- 600 a year, for a dividing head used in coolant and chips.
- It is the fixed mark against which the spindle's degree ring is read to 1°. It carries no load, but must be set to zero at assembly.
- Datum: the tilt axis, with the spindle level and its axis crossing the tilt axis.
- Ring: 142 mm across, on the spindle's axis. Its 360 ticks start at the rear edge, 46 mm ahead of the datum, and run forward 2.5 to 5 mm.
- Seat: the top of a drum with a radius of 92 mm about the tilt axis, cut off flat 36 mm ahead. One tapped M4 hole lies 13° forward of the top; the screw's head is 7.6 mm across.
- Room: at most 25 mm behind the screw, or it meets the base when the head is upright. The chuck starts 72 mm ahead, but its bolt heads reach back to 64 mm.

A flat strip can serve here, since nothing loads the pointer. It is laser-cut from 1 mm brass sheet, which doesn't rust in coolant, and bent once.

The ticks are π × 142 / 360 = 1.24 mm apart, so the tip narrows from 8 mm to 1 mm and covers less than one division.

The bend is 14°, 12 mm ahead of the screw. It takes the tip down past the drum's front edge with about 0.5 mm to spare; a much steeper bend there would touch. The tip ends about 47 mm ahead of the tilt axis, over the start of the ticks. It stands some 9 mm above them, so it has to be read from straight above.

Flat sheet touches the round drum only along a line. Two side arms lengthen that line to 26 mm, so the pointer doesn't rock sideways. With a single 4.5 mm hole it can be swung about its screw to set zero.

CAD program (CadQuery, mm):

```python
"""Dial pointer.

The origin is not the tilt axis but the centre of the screw hole, on the underside that touches the drum.
x runs forward along the strip to the tip, and z points straight out of the drum.
"""

import cadquery as cq

POINTER_T = 1
POINTER_KNEE = 12
POINTER_BEND = 14
POINTER_TIP = 16

flat = (
    cq.Workplane("XY")
    .rect(2 * POINTER_KNEE, 8)
    .extrude(POINTER_T)
    .union(cq.Workplane("XY").rect(8, 26).extrude(POINTER_T))
    .cut(cq.Workplane("XY").circle(2.25).extrude(POINTER_T))
)

knee = (
    cq.Workplane("YZ")
    .workplane(offset=POINTER_KNEE)
    .center(0, POINTER_T / 2)
    .rect(8, POINTER_T)
    .revolve(POINTER_BEND, (0, -1.5 * POINTER_T), (1, -1.5 * POINTER_T))
)

tip = (
    cq.Workplane("XY")
    .polyline([
        (POINTER_KNEE, -4),
        (POINTER_KNEE + 1, -4),
        (POINTER_KNEE + POINTER_TIP, -0.5),
        (POINTER_KNEE + POINTER_TIP, 0.5),
        (POINTER_KNEE + 1, 4),
        (POINTER_KNEE, 4),
    ])
    .close()
    .extrude(POINTER_T)
    .rotate((POINTER_KNEE, 0, -POINTER_T), (POINTER_KNEE, 1, -POINTER_T), POINTER_BEND)
)

result = flat.union(knee).union(tip)
```
